The front half of a serving robot's round base needs an outer shell that also carries its bumper. From the base's centre at floor level: the 6 mm floor plate has a radius of 231 mm and its top at z = 45, with 3.5 mm screws from below on radius 220 at 0 and ±60 degrees from the front; the bumper's rail is held by M3 screws at z = 42, at ±14, ±46 and ±78 degrees, with a lead of two 1.4 mm wires at 67 degrees left; a ring of 240 mm radius starts at z = 233, and the rear shell at y = 0. A lidar looks out at z = 203 over all that lies ahead of y = -27, and a sloping camera window 56 mm wide begins at z = 161. The plate's edge is open for two castors, which swivel within 60 mm of x = ±86, y = -152, for the drive wheels between y = -71 and 71, and by a notch of 20 mm diameter for the lead. The bumper may be pushed with 180 N, the floor stays 30 mm clear, and 2,000 are needed yearly.

I injection mould this half drum in white ABS, 3 mm thick. It leans by 0.6 degrees so that it leaves the mould upward, and meets the ring's 240 mm radius at its top.

The front ends at z = 168, below the lidar's view. Only behind y = -27 do the sides rise to the ring. A notch, 72 mm wide at its foot and 136 mm at the edge, opens the view of the camera.

Inside, a 3 mm ledge lies on the floor plate and carries three bosses for the screws from below. The wall runs 4 mm outside the plate's edge, and 1.3 mm at a narrow flat in front. That leaves room for the rail screws' heads, and in front a hard push bends the wall only until it meets the steel.

The holes for rail and lead point outward, across the mould's opening. Each would need a slide, so they are drilled afterwards. The sprue sits on a pad of the ledge and is drilled out too.

The part in CadQuery (millimetres):

```python
"""Front skirt."""

import math
import cadquery as cq

WALL = 3
DRAFT = math.tan(math.radians(0.6))
BOSS_D, PILOT_D, PASS_D = 7.5, 2.8, 4  # for thread-forming screws of 3.5
CLEAR = 3.4  # ISO 273 clearance hole
BASE_R, GROUND_CLEARANCE, FACET = 240, 34, 2.7
SKIRT_TOP = 168
RING_Z = 233
NOTCH_Z, NOTCH_X, NOTCH_TOP_X = 156, 36, 68
RECESS_END_Y = -26
INSERT_Z = (67, 251)
BUMPER_Z = 42
RAIL_SCREW_ANGLES = (-78, -46, -14, 14, 46, 78)
LUG_R, LUG_ANGLES = 220, (-60, 0, 60)
GATE_ANGLE, GATE_HOLE = 9, 6  # where the sprue is drilled out
FLOOR_R, FLOOR_Z, PLATE_T = 231, 39, 6
FLOOR_TOP = FLOOR_Z + PLATE_T
CASTOR_X, CASTOR_Y, CASTOR_OPENING = 86, -152, 120  # x and y of the left front castor; diameter of the opening in which each swivels
BUMPER_LEAD_ANGLE, BUMPER_NOTCH_D = 67, 20


def around(radius, angle):
    """A point in plan, at an angle from straight ahead toward the robot's left."""
    return radius * math.sin(math.radians(angle)), -radius * math.cos(math.radians(angle))


def turned(points):
    """A section (radius, height) revolved about z."""
    return cq.Workplane("YZ").polyline(points).close().revolve(360, (0, 0, 0), (0, 1, 0))


def peg(at, way, diameter, length, draft=DRAFT):
    """A boss, pin or hole that widens from at along way; with no draft, a cylinder."""
    at, way = cq.Vector(*at), cq.Vector(*way)
    if draft:
        return cq.Solid.makeCone(diameter / 2, diameter / 2 + length * draft, length, at, way)
    return cq.Solid.makeCylinder(diameter / 2, length, at, way)


def beyond(plane, offset=0, size=1400):
    """All that lies on the side to which a plane looks."""
    return cq.Workplane(plane).workplane(offset=offset).box(size, size, size, centered=(True, True, False))


SEAM = cq.Plane((0, 0, sum(INSERT_Z) / 2), (1, 0, 0), (0, 1, DRAFT))  # looks at the rear cover


def base_r(z):
    return BASE_R - (RING_Z - z) * DRAFT  # the drum leans by its draft


def base_body(inset, low, high):
    """The drum of the base, with a narrow flat at the front."""
    drum = turned([(0, low), (base_r(low) - inset, low), (base_r(high) - inset, high), (0, high)])
    return drum.cut(beyond(cq.Plane((0, -(BASE_R - FACET - inset), RING_Z), (1, 0, 0), (0, -1, -DRAFT))))


# The drum's wall, and the recess for the floor plate
bore = 2 * (base_r(FLOOR_TOP) - WALL)
recess = turned(
    [
        (0, FLOOR_TOP - 2 * PLATE_T),
        (bore / 2 + 2 * PLATE_T * DRAFT, FLOOR_TOP - 2 * PLATE_T),
        (bore / 2, FLOOR_TOP),
        (0, FLOOR_TOP),
    ]
).intersect(
    cq.Workplane("XY")
    .rect(2 * bore + 1, bore - 2 * FACET + 1)
    .workplane(offset=FLOOR_TOP)
    .rect(2 * bore, bore - 2 * FACET)
    .loft(ruled=True)
)
skirt = (
    base_body(0, GROUND_CLEARANCE, RING_Z - 0.3)
    .cut(base_body(WALL, FLOOR_TOP + WALL, RING_Z))
    .cut(recess)
)

# The opening inside the ledge, with the screw lugs' and the sprue's pads that lie on the floor plate
floor = cq.Workplane("XY", origin=(0, 0, FLOOR_TOP))
opening = (
    floor.circle(FLOOR_R - 5)
    .extrude(WALL)
    .rotate((0, 0, 0), (0, 0, 1), 90)
    .union(floor.rect(2 * FLOOR_R - 14, 150).extrude(WALL))
)
pad = floor.rect(22, 38).extrude(WALL).edges("|Z").fillet(8).translate((0, -(LUG_R + 10), 0))
for angle in (*LUG_ANGLES, GATE_ANGLE):
    opening = opening.cut(pad.rotate((0, 0, 0), (0, 0, 1), angle))
opening = (
    opening.union(
        floor.pushPoints([(CASTOR_X, CASTOR_Y), (-CASTOR_X, CASTOR_Y)]).circle(CASTOR_OPENING / 2).extrude(WALL)
    )
    .union(floor.pushPoints([around(FLOOR_R, BUMPER_LEAD_ANGLE)]).circle(BUMPER_NOTCH_D / 2).extrude(WALL))
    .intersect(floor.circle(FLOOR_R + 3).extrude(WALL))
)
skirt = skirt.cut(opening)

# Screw lugs
for angle in LUG_ANGLES:
    skirt = skirt.union(cq.Workplane(obj=peg((*around(LUG_R, angle), FLOOR_TOP + 12), (0, 0, -1), BOSS_D, 11)))
    skirt = skirt.cut(cq.Workplane(obj=peg((*around(LUG_R, angle), FLOOR_TOP), (0, 0, 1), PILOT_D - 0.2, 13)))

# The seam with the rear cover, the skirt's top and its notch
skirt = skirt.cut(beyond(SEAM, -0.15))
above = (
    cq.Workplane("YZ", origin=(-300, 0, 0))
    .polyline([(-300, SKIRT_TOP), (RECESS_END_Y - 2, SKIRT_TOP), (RECESS_END_Y - 1, 250), (-300, 250)])
    .close()
    .extrude(600)
    .edges(cq.selectors.NearestToPointSelector((0, RECESS_END_Y - 2, SKIRT_TOP)))
    .fillet(12)
)
notch_end = (2 * NOTCH_TOP_X - NOTCH_X, 2 * SKIRT_TOP - NOTCH_Z)
notch = (
    cq.Workplane("XZ", origin=(0, -200, 0))
    .polyline([(NOTCH_X, NOTCH_Z), notch_end, (-notch_end[0], notch_end[1]), (-NOTCH_X, NOTCH_Z)])
    .close()
    .extrude(60)
    .edges("|Y")
    .edges("<Z")
    .fillet(15)
)
skirt = skirt.cut(above).cut(notch)

# Holes for the bumper's rail and lead, and the sprue's
for angle, d in [*((angle, CLEAR) for angle in RAIL_SCREW_ANGLES), (BUMPER_LEAD_ANGLE, PASS_D)]:
    start = (*around(base_r(BUMPER_Z) + 1, angle), BUMPER_Z)
    skirt = skirt.cut(cq.Workplane(obj=peg(start, (*around(-1, angle), 0), d, WALL + 2, 0)))
skirt = skirt.cut(
    cq.Workplane(obj=peg((*around(LUG_R, GATE_ANGLE), FLOOR_TOP - 1), (0, 0, 1), GATE_HOLE, WALL + 2, 0))
)

result = skirt
```
